An aluminium roof hatch swings on this shaft between two fixed posts whose inner faces stand 1,538 mm apart. At each end an M12 shoulder screw, with a thread 22 mm long and a 16 mm shoulder, comes through the post and serves as the pivot. From mid-length, aluminium levers sit at 550 mm on both sides, each pushed by a gas spring with about 300 N and passing on 30 N m. The hatch's aluminium arms sit further out, one on each side, and all of these have 35.3 mm bores. It turns by hand through 100°, outdoors. Twenty a year.

Everything on the shaft is aluminium and must turn with it, so I make the shaft of 6061-T6 too and weld the parts on. Round bar of 35 mm fits the bores as bought; it is only sawn to length and tapped.

The length is 1,537 mm, which leaves 0.5 mm at each post. Solid bar takes the M12 threads directly, 30 mm deep for a 22 mm screw, with 11.5 mm of metal round them. The screw's shoulder seats on the sawn end.

A lever stands 219 mm from its end, so 300 N bends the bar by at most 66 N m, or 16 MPa. If one arm takes both levers' 60 N m, the twist adds 16T/πd³ = 7.1 MPa in shear. Both are low enough for metal softened by welding. The shaft weighs 4 kg, and as it lies on the axis it adds nothing to the lifting effort.

The model, in FreeCAD:

```python
"""Lid shaft, drawn along z from one end; its mid-length lies at z = 768.5."""

import FreeCAD as App
import Part
from FreeCAD import Vector

LID_SHAFT_D = 35
LID_PIVOT = (16, 7)
STAY_AT = (-775, -1335)


def drill(shape, d, depth, places):
    """Flat-ended holes down from each place."""
    return shape.cut([Part.makeCylinder(d / 2, depth, point, down) for point, down in places])


LID_SHAFT_L = 2 * (0.5 - STAY_AT[0] - LID_PIVOT[1])

shaft = Part.makeCylinder(LID_SHAFT_D / 2, LID_SHAFT_L)
shaft = drill(shaft, 12, 30, [
    (Vector(0, 0, LID_SHAFT_L), Vector(0, 0, -1)),
    (Vector(0, 0, 0), Vector(0, 0, 1)),
])

result = shaft
Part.show(result)
```
